The nose is the last bending link of a robot's wrist. It swings in a fork and carries the motor and bearing head that turn the tool.

Datum: the bend axis where it crosses the tool axis.

- One side: a reducer's output face, 28 mm out, with a 54 mm pilot and twelve M3 threads on a 40 mm circle. These screws can only be driven from inside the nose. The reducer's fixed case, 64 mm across, ends 32 mm out.
- Other side: a ball bearing, 52 mm outside, from 24.5 to 31.5 mm out. The motor's leads enter through its centre, in a guide seated at 21 mm in the same bore.
- Fork: faces at 32.5 and 33.5 mm within 42.4 mm of the axis, 37.5 mm beyond; its throat is 75 mm behind. It swings 125° each way.
- Motor: 40 mm square, from 30 mm ahead to 60 behind, on a mount with a 56 mm spigot that enters from the front. The head bolts on at 48 mm with six M3 screws on a 66 mm circle. Inside these, the heads of six other screws reach 0.5 mm behind that face, 59.5 mm over all.
- Peak bending torque 43 N m. Keep it light.
- 300 a year, in oil mist.

The motor enters from the front and its leads from the side, so the hollow is a T. One sand core forms it, in A356 heat-treated to T6, which keeps weight off the wrist.

The motor's pocket is 45 mm square and ends 2 mm behind the motor, with a 4 mm tail wall. The tail's corners swing at √(66² + 29²) = 72 mm and clear the throat by 3 mm. A round hub, 72 mm across, reaches 31 mm to one side and 32 to the other, which leaves 1.5 mm to each fork face and 1 mm to the reducer's case.

The reducer bolts to a 4 mm web. Opposite it, inside the bearing's seat, the bore is 47.5 mm. The screw heads, 45.5 mm over all, and their key go in that way before the motor and the lead guide are fitted.

The front face is a ring from a shallow 60.5 mm recess to 72 mm, just wide enough for the six M3 threads. Milling from three sides finishes the pilot, the bearing seat and the front. A notch in the hub marks the zero.

The part in CadQuery (millimetres):

```python
"""Wrist nose."""

import math
import cadquery as cq

PITCH = {3: 0.5, 4: 0.7, 5: 0.8, 6: 1, 8: 1.25, 10: 1.5}  # ISO metric coarse
CLEAR = {3: 3.4, 4: 4.5, 5: 5.5, 6: 6.6, 8: 9, 10: 11}  # ISO 273 medium
LEAD = 0.5  # lead-in chamfer
DRAFT = 1.5

SW5_OUTPUT = 54
SW5_OUT_PCD = 40
SW5_OUT_N = 12
J5_OUT_Y = -28
CUP_OD = 60
TRUNNION = (40, 52, 7)
NOSE_FACE = 48
TAIL_X = 66
HUB_BOSS_R = 36
NOSE_NEAR = -31
NOSE_FAR = 32
SWING_R = 44
NOSE = [
    (-NOSE_FACE, -36, 36, -36, 36, 2),
    (-40, -36, 36, -36, 36, 2),
    (-20, -30, 30, -31, 31, 3),
    (10, -29, 29, -29.5, 29.5, 4),
    (TAIL_X, -29, 29, -29, 29, 4),
]
J6_MOTOR_U = 30
NOSE_POCKET = 45
NOSE_POCKET_R = 9.5
NOSE_WEB_Y = -24
TAIL_WALL = 4
MOUNT_D = 56
J6_PCD = 66
LEAD_GUIDE_Y = 21
MARK_W = 6
MARK_RUN = 14
MARK_DEPTH = 8


def section(x, y0, y1, z0, z1, n, slope):
    """The outline across X. n: 2 an ellipse, 6 nearly square. Both halves lean in from the parting by the draft."""
    y, half, edges = (y0 + y1) / 2, (y1 - y0) / 2, []
    for high in (z1, z0):
        lean = slope * abs(high) * min(1, n - 2)
        fine = []
        for k in range(401):
            t = k * math.pi / 400
            rise = abs(math.sin(t)) ** (2 / n) if 0 < k < 400 else 0
            across = math.copysign(abs(math.cos(t)) ** (2 / n), math.cos(t))
            fine.append(cq.Vector(x, y + (half - lean * rise) * across, high * rise))
        run = [0]
        for a, b in zip(fine, fine[1:]):
            run.append(run[-1] + (b - a).Length)
        points = [fine[0]]
        for k in range(1, 12):
            s = run[-1] * k / 12
            i = sum(r <= s for r in run) - 1
            points.append(fine[i] + (fine[i + 1] - fine[i]) * ((s - run[i]) / (run[i + 1] - run[i])))
        points.append(fine[-1])
        ways = [cq.Vector(0, -lean, way * high).normalized() * (run[-1] / 12) for way in (1, -1)]
        edges.append(cq.Edge.makeSpline(points, tangents=ways, parameters=list(range(13)), scale=False))
    return cq.Wire.assembleEdges(edges)


def flowing(rows, count=14):
    """A smooth solid along X through rows (x, y0, y1, z0, z1, n), on curves that never overshoot them."""
    steps = [b[0] - a[0] for a, b in zip(rows, rows[1:])]
    rates = [[(v - u) / h for u, v in zip(a, b)] for a, b, h in zip(rows, rows[1:], steps)]
    slopes = [
        rates[0],
        *([2 * p * q / (p + q) if p * q > 0 else 0 for p, q in zip(a, b)] for a, b in zip(rates, rates[1:])),
        rates[-1],
    ]
    sections = []
    for i in range(count):
        s, k = i * sum(steps) / (count - 1), 0
        while k < len(steps) - 1 and s > steps[k]:
            s, k = s - steps[k], k + 1
        t, h = s / steps[k], steps[k]
        row = [
            (1 + 2 * t) * (1 - t) ** 2 * a + t * (1 - t) ** 2 * h * p + t * t * (3 - 2 * t) * b + t * t * (t - 1) * h * q
            for a, b, p, q in zip(rows[k], rows[k + 1], slopes[k], slopes[k + 1])
        ]
        sections.append(section(*row, math.tan(math.radians(DRAFT))))
    return cq.Solid.makeLoft(sections)


# Skin: the flowing body and the hub across it
hub = cq.Workplane("XZ", origin=(0, NOSE_FAR, 0)).circle(HUB_BOSS_R).extrude(NOSE_FAR - NOSE_NEAR)
nose = cq.Workplane(obj=flowing(NOSE, 29)).union(hub)

# Flats where the fork swings past
near_swing = cq.Workplane("XZ", origin=(0, NOSE_NEAR, 0)).circle(SWING_R).extrude(10)
far_swing = cq.Workplane("XZ", origin=(0, NOSE_FAR, 0)).circle(SWING_R).extrude(-10)
nose = nose.cut(near_swing).cut(far_swing)

# Motor pocket
room = (
    cq.Workplane("YZ", origin=(-J6_MOTOR_U, 0, 0))
    .rect(NOSE_POCKET, NOSE_POCKET)
    .extrude(J6_MOTOR_U + TAIL_X - TAIL_WALL)
    .edges("|X")
    .fillet(NOSE_POCKET_R)
)
nose = nose.cut(room)

# Pilot for the J5 output
j5_pilot = (
    cq.Workplane("XY")
    .polyline([
        (0, NOSE_NEAR),
        (SW5_OUTPUT / 2 + LEAD, NOSE_NEAR),
        (SW5_OUTPUT / 2, NOSE_NEAR + LEAD),
        (SW5_OUTPUT / 2, J5_OUT_Y),
        (0, J5_OUT_Y),
    ])
    .close()
    .revolve(360, (0, 0, 0), (0, 1, 0))
)

# Trunnion bore
trunnion_bore = (
    cq.Workplane("XY")
    .polyline([
        (0, NOSE_FAR),
        (TRUNNION[1] / 2 + LEAD, NOSE_FAR),
        (TRUNNION[1] / 2, NOSE_FAR - LEAD),
        (TRUNNION[1] / 2, LEAD_GUIDE_Y),
        (47.5 / 2, LEAD_GUIDE_Y),
        (47.5 / 2, NOSE_WEB_Y),
        (0, NOSE_WEB_Y),
    ])
    .close()
    .revolve(360, (0, 0, 0), (0, 1, 0))
)

# Front bore
front_bore = (
    cq.Workplane("XY")
    .polyline([
        (-NOSE_FACE, 0),
        (-NOSE_FACE, (CUP_OD + 0.5) / 2),
        (-NOSE_FACE + 1, (CUP_OD + 0.5) / 2),
        (-NOSE_FACE + 1, MOUNT_D / 2 + LEAD),
        (-NOSE_FACE + 1 + LEAD, MOUNT_D / 2),
        (-J6_MOTOR_U + 1, MOUNT_D / 2),
        (-J6_MOTOR_U + 1, 0),
    ])
    .close()
    .revolve(360, (0, 0, 0), (1, 0, 0))
)
nose = nose.cut(j5_pilot).cut(trunnion_bore).cut(front_bore)

# Screw holes through the web to the J5 output
j5_holes = (
    cq.Workplane("XZ", origin=(0, J5_OUT_Y, 0))
    .polarArray(SW5_OUT_PCD / 2, 0, 360, SW5_OUT_N)
    .circle(CLEAR[3] / 2)
    .extrude(-(NOSE_WEB_Y - J5_OUT_Y + 0.5))
)
nose = nose.cut(j5_holes)

# Blind M3 taps in the front face
core = 3 - PITCH[3]
deep = 6.5 + 2 * PITCH[3]
tap = (
    cq.Workplane("XZ")
    .polyline([(0, 0), (1.5, 0), (1.5, 6.5), (core / 2, 6.5), (core / 2, deep), (0, deep + 0.3 * core)])
    .close()
    .revolve(360, (0, 0, 0), (0, 1, 0))
    .val()
)
head_holes = (
    cq.Workplane("YZ", origin=(-NOSE_FACE, 0, 0))
    .polarArray(J6_PCD / 2, 90, 360, 6)
    .eachpoint(lambda loc: tap.moved(loc), True)
)
nose = nose.cut(head_holes)

# Half of a zero mark: a slot in the rim. At zero it is in line, by eye, with a slot in the fork.
mark = (
    cq.Workplane("XZ", origin=(0, NOSE_FAR, 0))
    .center(0, HUB_BOSS_R - 1.5 + (MARK_RUN + MARK_W) / 2)
    .slot2D(MARK_RUN + MARK_W, MARK_W, 90)
    .extrude(MARK_DEPTH)
)
nose = nose.cut(mark)

result = nose
```
